Please draw one bracket that can hold either of two flat optics upright in a spectrophotometer: a grating, 20 x 20 x 6 mm, and a silica beam splitter, 25 x 25 x 2 mm. Each instrument has one of both, so we need 6,000 a year.

Datum: the seat under the bracket, and the plane of the optic's back, y pointing toward its front. The optic's centre is 23 mm above the seat. Two M3 threads come up at x ±8, y 8.5; screws have 5.7 mm heads, and the key must pass in front of the optic. The splitter stands at 45 degrees to a beam about 7 mm wide, part of which goes on through it to a detector 5.8 mm square, which must be fully lit. A cover lies 40 mm above the seat. The optic is aligned in a jig and bonded. Loads are only handling and transport. It must not reflect stray light.

At 6,000 a year a progressive die pays, so this is a stamped angle: 1.5 mm aluminium 5052, which bends without cracking, with one bend of 1.5 mm inner radius. Black anodising keeps it from reflecting.

The upright is 26 mm wide and 36 mm high. That backs the whole 25 mm splitter, whose top edge is at 35.5 mm, and stays under the cover. The foot points forward, under the optic, and is 16.5 mm long, so the bracket takes little room behind.

The 14 mm hole at 23 mm height is for the splitter. At 45 degrees, 2 mm of silica and 1.5 mm of metal carry the light 2.6 mm off the hole's centre. On the tight side (7 - 2.6) x 0.71 = 3.1 mm is left, more than half the detector's 5.8 mm; only the beam's outermost edge is lost. The grating doesn't need the hole but still has its border to bond on, so one piece serves both. The screw holes are 3.4 mm, well clear of the bend, and leave a little room to turn the bracket before tightening.

CAD program (FreeCAD, mm):

```python
"""Optic mount."""

import math

import FreeCAD as App
import Part
from FreeCAD import Vector

BEAM_Z = 97
MOUNT_Z = 74
MOUNT_T, MOUNT_W, MOUNT_FOOT, MOUNT_H, MOUNT_WINDOW, MOUNT_HOLES = 1.5, 26, 16.5, 36, 14, [(-8, 8.5), (8, 8.5)]


def angle_bracket(width, foot, height, t):
    """Upright behind y = 0, foot toward +y."""
    x = -width / 2

    def bend(radius):
        """Quarter arc from the upright to the foot, about (t, 2 * t)."""
        d = radius * math.sqrt(0.5)
        return Part.Arc(Vector(x, t - radius, 2 * t), Vector(x, t - d, 2 * t - d), Vector(x, t, 2 * t - radius)).toShape()

    outer = bend(2 * t)
    inner = bend(t)
    foot_end = Part.makePolygon([Vector(x, t, 0), Vector(x, foot, 0), Vector(x, foot, t), Vector(x, t, t)])
    upright = Part.makePolygon([Vector(x, 0, 2 * t), Vector(x, 0, height), Vector(x, -t, height), Vector(x, -t, 2 * t)])
    profile = Part.Wire([outer] + foot_end.Edges + [inner] + upright.Edges)
    return Part.Face(profile).extrude(Vector(width, 0, 0))


part = angle_bracket(MOUNT_W, MOUNT_FOOT, MOUNT_H, MOUNT_T)
holes = [Part.makeCylinder(MOUNT_WINDOW / 2, MOUNT_T + 2, Vector(0, -MOUNT_T - 1, BEAM_Z - MOUNT_Z), Vector(0, 1, 0))]
for x, y in MOUNT_HOLES:
    holes.append(Part.makeCylinder(3.4 / 2, MOUNT_T + 2, Vector(x, y, -1)))

result = part.cut(holes)
Part.show(result)
```
